- Slides in a hydraulic valve to reverse a large cylinder. It is moved only by oil on its ends.
- Datum: middle of the housing bore, in mm.
- Bore: 35 honed, ±0.003, in grey iron, ending at ±82. Five galleries, each 13 wide, are centred at −50 (T), −25 (A), 0 (P), 25 (B) and 50 (T).
- Cover pockets: 38 in diameter, with flat iron floors at ±123 that stop the spool.
- Positions: at +12, P joins B and A joins T; at −12, P joins A and B joins T. In mid-stroke P is shut, and A and B open to T.
- Flow 450 l/min; 315 bar on one end while the other drains.
- Mineral oil filtered to 25 microns; little leakage is allowed, and the spool must not stick.
- Yearly need: 3,000.

At 315 bar the end force is 961 mm² × 31.5 = 30 kN. It passes through the 20 mm necks at 30,300/314 = 96 MPa. The necks leave 648 mm² for oil, so 450 l/min runs at about 12 m/s.

I turn the spool from 42CrMo4, harden it to 52 HRC and grind it to 34.98 mm between centres. That gives 0.01 mm of nominal radial play.

The middle neck reaches 15.5 mm each way, 3 mm short of A and B in mid-stroke. The outer necks run from 30 to 63 mm, so A and B are then open to T by 1.5 mm. An overall length of 222 mm leaves 24 mm between the pocket floors.

The 24 mm stubs land on the iron at about 76 MPa. Sixteen grooves, 0.5 mm deep, even out the pressure round the lands. A 2 mm lead-in at each end helps the spool into the bore.

The part in FreeCAD (millimetres):

```python
"""Main spool."""

from math import radians, tan

import FreeCAD as App
import Part
from FreeCAD import Vector

ENDS = (-1, 1)
CHAMFER = 0.5
BODY_END = 89
BORE_D = 35
SPOOL_PLAY = 0.02
POCKET_DEPTH = 34
STROKE, NECK_D, NECK_R, STUB_D, STUB_R, CENTRE_DEPTH, LEAD_IN = 24, 20, 3, 24, 2, 4, 2
NECKS, LAND_END = [(-15.5, 15.5), (30, 63)], 85  # from the middle; in mid-stroke P is shut and A and B are open to T
SPOOL_END = BODY_END + POCKET_DEPTH - STROKE / 2
GROOVES, GROOVE_W, GROOVE_DEPTH = [19, 23, 27, 66, 70, 74, 78, 82], 1.1, 0.5
MAIN_SPOOL = (BORE_D - SPOOL_PLAY, NECKS, LAND_END, NECK_D, NECK_R, STUB_D, STUB_R, SPOOL_END, CENTRE_DEPTH,
              GROOVES, GROOVE_W, GROOVE_DEPTH, LEAD_IN)


def profile(corners):
    """Face in the XZ plane from (r, z, fillet radius) corners; the first is sharp, the rounded ones are square."""
    points = [Vector(r, 0, z) for r, z, _ in corners]
    edges = []
    last = points[0]
    for i in range(1, len(points)):
        corner, radius = points[i], corners[i][2]
        if radius:
            before = corner + (points[i - 1] - corner).normalize() * radius
            after = corner + (points[(i + 1) % len(points)] - corner).normalize() * radius
            centre = before + after - corner
            middle = centre + (corner - centre).normalize() * radius
            edges.append(Part.LineSegment(last, before).toShape())
            edges.append(Part.Arc(before, middle, after).toShape())
            last = after
        else:
            edges.append(Part.LineSegment(last, corner).toShape())
            last = corner
    edges.append(Part.LineSegment(last, points[0]).toShape())
    return Part.Face(Part.Wire(edges))


def spool(d, necks, land_end, neck_d, neck_r, stub_d, stub_r, end, centre, grooves, groove_w, groove_depth, lead_in):
    half = [(d / 2, land_end - lead_in, 0), (d / 2 - lead_in / 4, land_end, 0), (stub_d / 2, land_end, stub_r),
            (stub_d / 2, end - CHAMFER, 0), (stub_d / 2 - CHAMFER, end, 0), (centre * tan(radians(30)), end, 0),
            (0, end - centre, 0)]
    section = profile(half + [(r, -z, radius) for r, z, radius in reversed(half)])
    cuts = []
    for start, stop in necks:
        h = (stop - start) / 2
        for z in {side * (start + stop) / 2 for side in ENDS}:
            cuts.append(profile([(d, z - h, 0), (d, z + h, 0), (neck_d / 2, z + h, neck_r), (neck_d / 2, z - h, neck_r)]))
    for z in [side * z for z in grooves for side in ENDS]:  # balancing grooves
        low, high = z - groove_w / 2, z + groove_w / 2
        inner, outer = d / 2 - groove_depth, d / 2 + groove_depth
        cuts.append(profile([(inner, low, 0), (outer, low, 0), (outer, high, 0), (inner, high, 0)]))
    section = section.cut(cuts)
    return section.Faces[0].revolve(Vector(0, 0, 0), Vector(0, 0, 1), 360)


result = spool(*MAIN_SPOOL)
Part.show(result)
```
